A soft gripper fingertip needs a stiff back that the user can take off its slider with a hex key. With z = 0 on the slider's top and +x away from the object, the slider has a dovetail 25 mm at the neck, 30 mm wide over its top 0.8 mm and 4 mm high from x = -12 to 15, and M3 threads at (11, ±18). The tip stands on z = 7 with its gripping face at x = -15.5 and its back at x = -0.5, the lowest 5 mm of the back cut away at 45°; it is 45 mm long, narrows from 30 to 10 mm, and has M3 screws through it at y = ±5.7, z = 17 and y = 0, z = 30. The object pushes outward with 54 N, at worst on the tip's end, and 200 are called for each year.

The grip bends this piece backward, so it prints in PLA on its outer face, with the layers running along the finger.

A 30 × 45 × 7 mm flange carries a dovetail groove with 0.2 mm of play. The groove is closed by 3 mm at the inner end. The object's push seats that end against the slider's dovetail, and the two locking screws only keep the finger from sliding back off.

Above the flange a block 15.5 mm thick backs the tip for 30 mm and leaves its last 15 mm free to give. The block narrows with the tip and fills the 45° cut at its heel. At the lower pair of nut pockets at least 14 mm of width is left, and 54 N at 35 mm gives 54 × 35 / (14 × 15.5² / 6) = 3.4 MPa.

Three hexagonal pockets, 7.6 mm deep in the outer face, hold M3 lock nuts, so one hex key changes the tip.

CAD program (build123d, mm):

```python
"""Finger adapter."""

from collections import namedtuple
from build123d import *

DOWN = (Align.CENTER, Align.CENTER, Align.MAX)
FIT = 0.2  # play of the dovetail groove and the nut pockets
Thread = namedtuple("Thread", "d pitch clear head_d head_h key sink_d washer_d washer_t sleeve_d")
M3 = Thread(3, 0.5, 3.4, 5.5, 3, 2.5, 6, 7, 0.5, 5)
NUT_AF = 5.5
SLIDER_L = 30
SLIDER_R = 2
DOVETAIL, DOVETAIL_LAND, DOVETAIL_STOP = (25, 30, 4), 0.8, 3  # neck, width, height
LOCK_X, LOCK_Y = 11, 18
FLANGE_W, FLANGE_T = 45, 7
FINGER_L = 45
FINGER_T = 15
FINGER_W = 30
TIP_W = 10
FINGER_HEEL = 5
BACKING_L = 30
FINGER_SCREWS = [(-5.7, 10), (5.7, 10), (0, 23)]  # across, along
FINGER_NUT_SINK = 7.6
FINGER_PROUD = 0.5  # the soft faces meet before the sliders do


def spot(origin, z_dir=(0, 0, 1), x_dir=(1, 0, 0)):
    return Plane(origin, x_dir, z_dir).location


def drill(places, d, depth):
    with Locations(*places):
        Cylinder(d / 2, depth, align=DOWN, mode=Mode.SUBTRACT)


def dovetail(plane, size, play=0):
    """Section of a dovetail that stands on the plane's x axis."""
    neck, wide, high = size
    half = [(neck / 2 + play, 0), (wide / 2 + play, high - DOVETAIL_LAND), (wide / 2 + play, high + play)]
    with BuildSketch(plane) as section:
        Polygon(*half, *[(-x, y) for x, y in reversed(half)], align=None)
    return section.sketch


DOVETAIL_END = Plane.YZ.offset(SLIDER_L / 2)


def finger_taper(z):
    """The fingers' outline across x, from their heel at z."""
    with BuildSketch(Plane.YZ) as taper:
        Polygon((-FINGER_W / 2, z), (FINGER_W / 2, z), (FINGER_W / 2, z + FINGER_HEEL), (TIP_W / 2, z + FINGER_L),
                (-TIP_W / 2, z + FINGER_L), (-FINGER_W / 2, z + FINGER_HEEL), align=None)
    return taper.sketch


FINGER_SEAT = Pos(-SLIDER_L / 2 - FINGER_PROUD, 0, FLANGE_T)
FINGER_NUTS = [spot((SLIDER_L + FINGER_PROUD - FINGER_NUT_SINK, y, z), (1, 0, 0), (0, 1, 0)) for y, z in FINGER_SCREWS]

inner, outer = FINGER_SEAT.position.X + FINGER_T, SLIDER_L / 2
with BuildPart() as adapter:
    with BuildSketch(Plane.XZ):  # backing for the soft tip
        Polygon((inner - FINGER_HEEL, FLANGE_T), (outer, FLANGE_T), (outer, FLANGE_T + BACKING_L), (inner, FLANGE_T + BACKING_L),
                (inner, FLANGE_T + FINGER_HEEL), align=None)
    extrude(amount=FINGER_W / 2, both=True)
    extrude(finger_taper(FLANGE_T), SLIDER_L, both=True, mode=Mode.INTERSECT)
    with BuildSketch():
        RectangleRounded(SLIDER_L, FLANGE_W, SLIDER_R)
    extrude(amount=FLANGE_T)
    extrude(dovetail(DOVETAIL_END, DOVETAIL, FIT), DOVETAIL_STOP - SLIDER_L, mode=Mode.SUBTRACT)  # the grip presses it against the closed end
    drill([Pos(LOCK_X, y, FLANGE_T) for y in (-LOCK_Y, LOCK_Y)], M3.clear, FLANGE_T)
    drill([FINGER_SEAT * p for p in FINGER_NUTS], M3.clear, SLIDER_L - FINGER_T)
    with BuildSketch(*[Plane(FINGER_SEAT * p) for p in FINGER_NUTS]):
        RegularPolygon((NUT_AF + FIT) / 2, 6, major_radius=False)
    extrude(amount=FINGER_NUT_SINK, mode=Mode.SUBTRACT)

result = adapter.part
```
